In each pod of a small quadcopter, one piece must hold a brushed motor (8.5 mm can, 1.7 mN m peak) and two bronze bushes (4 mm outside, 3 mm long) for a 2 mm rotor shaft, with the axes parallel and the motor's 13.2 mm inboard of the rotor's, for a fine gear pair. From the rotor axis on the pod floor's upper face, the motor's face sits 1.05 mm up, with a 5.04 mm pinion below it, and the bushes' outer faces lie 1.85 mm down and 19.05 mm up; the 0.95 mm floor has holes of 6.4 mm on the axis, 5.8 mm under the motor, 1.7 mm at 6.5 mm inboard and 3.5 mm to the left as one looks outward, and 1.6 mm for screws 7.6 mm to each side, where bosses of the upper shell come down to 1.45 mm. The motor's leads leave at its top and return beside the can, the craft is used on damp lawns up to 40 °C, and 240,000 are needed a year.

Gear centres of 13.2 mm are the hard demand, so motor seat and shaft tube are one moulding, with the motor's seat and the upper bush's formed in the same mould half. The lower bush, next to the gear, is seated in the other half, so taper locks must hold the halves within 0.03 mm of each other; that shifts the gear by 0.035 mm and takes at most 0.03 mm of the pair's 0.12 mm backlash. Acetal suits it because it takes up little water and its press fits stay tight.

The motor is pressed into an 8.4 mm bore, a closed ring 2.8 mm high at its foot. Above that, four small ribs steady the can and leave gaps for air, and a 3 mm slit lets the leads come down. The bushes press into 3.92 mm seats at the ends of a 6 mm tube, and a 0.9 mm rib ties tube to sleeve.

Below, a 6.2 mm spigot and a 1.5 mm dowel locate the piece in the floor. Two ears, 1.45 mm thick, fill the space under the upper shell's bosses, so the screws that close the pod also clamp the carrier.

The model, in CadQuery:

```python
"""Motor carrier. The origin is on the rotor axis, 1.45 mm above the pod floor's upper face; x runs outward, so the motor stands at -x."""

import math
import cadquery as cq

SHELL_WALL = 0.95
DRAFT = 1
BORE_DRAFT = 0.6
POD_FLOOR = -2.4
POD_DECK = POD_FLOOR + SHELL_WALL
RIB_T = 0.9
SMALL_CLEAR = 1.6
POD_SCREW_Y = 7.6
MODULE = 0.4
PINION_TEETH = 10
GEAR_TEETH = 56
MOTOR_X = -MODULE * (PINION_TEETH + GEAR_TEETH) / 2
CORELESS_MOTOR_D = 8.5
MOTOR_FACE = -0.4
BUSH_PRESS, MOTOR_PRESS = 0.08, 0.1  # interference in the carrier; warm and damp, the motor keeps 0.04 and slips at over 25 mN m
PINION_WAY = 5.8
BUSH_D = 4
BUSH_L = 3
BUSH_PROUD = 0.2
TUBE_D, TUBE_BORE, TUBE_BOTTOM, TUBE_TOP, SPIGOT_D = 6, 2.8, -3.1, 17.4, 6.2
SLEEVE_D, SLEEVE_TOP, SLEEVE_SLIT, SLIT_FROM = 10.6, 10, 3, 2.4
EAR_D, DOWEL_D, DOWEL_AT = 4.6, 1.5, (-6.5, 3.5)


def lean(height, angle=DRAFT):
    return abs(height) * math.tan(math.radians(angle))


def post(d, tip, root, draft=BORE_DRAFT, at=(0, 0)):
    """An upright post or core pin, d across at its tip and wider toward its root."""
    plane = cq.Plane(origin=(*at, tip), xDir=(0.94, 0.34, 0), normal=(0, 0, root - tip))
    height = abs(root - tip)
    if draft:
        pin = cq.Solid.makeCone(d / 2, d / 2 + lean(height, draft), height)
    else:
        pin = cq.Solid.makeCylinder(d / 2, height)
    return cq.Workplane(obj=pin.moved(cq.Location(plane)))


def slab(x0, x1, y0, y1, tip, root, draft=0):
    """An upright rib or pocket with these sides at its tip, wider toward its root."""
    more = 2 * lean(root - tip, draft)
    plane = cq.Plane(origin=((x0 + x1) / 2, (y0 + y1) / 2, root), xDir=(1, 0, 0), normal=(0, 0, tip - root))
    return cq.Workplane(plane).rect(abs(x1 - x0) + more, abs(y1 - y0) + more).extrude(abs(tip - root), taper=draft)


ears = [(0, POD_SCREW_Y), (0, -POD_SCREW_Y)]
motor = (MOTOR_X, 0)
seat = BUSH_L - BUSH_PROUD
outline = (
    cq.Sketch()
    .push([motor])
    .circle(SLEEVE_D / 2 + 0.3)
    .reset()
    .slot(2 * POD_SCREW_Y, EAR_D, angle=90)
    .circle(SPIGOT_D / 2 + 1.5)
    .polygon([
        (0, POD_SCREW_Y),
        (MOTOR_X, SLEEVE_D / 2 - 1),
        (MOTOR_X, 1 - SLEEVE_D / 2),
        (0, -POD_SCREW_Y),
        (0, POD_SCREW_Y),
    ])
    .clean()
)
carrier = (
    cq.Workplane("XY", origin=(0, 0, POD_DECK))
    .placeSketch(outline)
    .extrude(-POD_DECK)
    .union(post(TUBE_D, TUBE_TOP, 0))
    .union(post(SLEEVE_D, SLEEVE_TOP, 0, at=motor))
    .union(slab(MOTOR_X + CORELESS_MOTOR_D / 2, -TUBE_BORE, -RIB_T / 2, RIB_T / 2, SLEEVE_TOP - 1, 0, BORE_DRAFT))
    .union(post(SPIGOT_D, TUBE_BOTTOM, POD_DECK, 0))
    .union(post(DOWEL_D, POD_FLOOR, POD_DECK, 0, DOWEL_AT))
)

# Motor seat, slit for the leads, and the way for the pinion
grip = CORELESS_MOTOR_D - MOTOR_PRESS
carrier = carrier.cut(post(grip + 0.4, SLIT_FROM, SLEEVE_TOP, at=motor))
rib = slab(-0.1, 0.6, -0.3, 0.3, SLEEVE_TOP, 1, BORE_DRAFT).translate((grip / 2, 0, 0))
for angle in (45, 135, 225, 315):
    # ribs steady the can over its seat and leave gaps for air
    carrier = carrier.union(rib.rotate((0, 0, 0), (0, 0, 1), angle).translate((MOTOR_X, 0, 0)))
carrier = (
    carrier
    .cut(post(grip, MOTOR_FACE, SLIT_FROM, 0, motor))
    .cut(post(grip, SLIT_FROM, SLEEVE_TOP, at=motor))
    .cut(post(grip, SLEEVE_TOP - 0.7, SLEEVE_TOP, 25, motor))
    .cut(slab(MOTOR_X - SLEEVE_D, MOTOR_X, -SLEEVE_SLIT / 2, SLEEVE_SLIT / 2, SLIT_FROM + 0.1, SLEEVE_TOP + 1, DRAFT))
    .cut(post(PINION_WAY, POD_DECK, MOTOR_FACE, 0, motor))
)

# Bush seats with their lead-ins, and the bore between them
for end, way in ((TUBE_BOTTOM, 1), (TUBE_TOP, -1)):
    carrier = carrier.cut(post(BUSH_D - BUSH_PRESS, end + way * seat, end, 0))
    carrier = carrier.cut(post(BUSH_D - BUSH_PRESS, end + way * 0.3, end, 30))
carrier = carrier.cut(post(TUBE_BORE, TUBE_BOTTOM + seat, TUBE_TOP - seat))
for at in ears:
    carrier = carrier.cut(post(SMALL_CLEAR, POD_DECK, 0, 0, at))

result = carrier
```
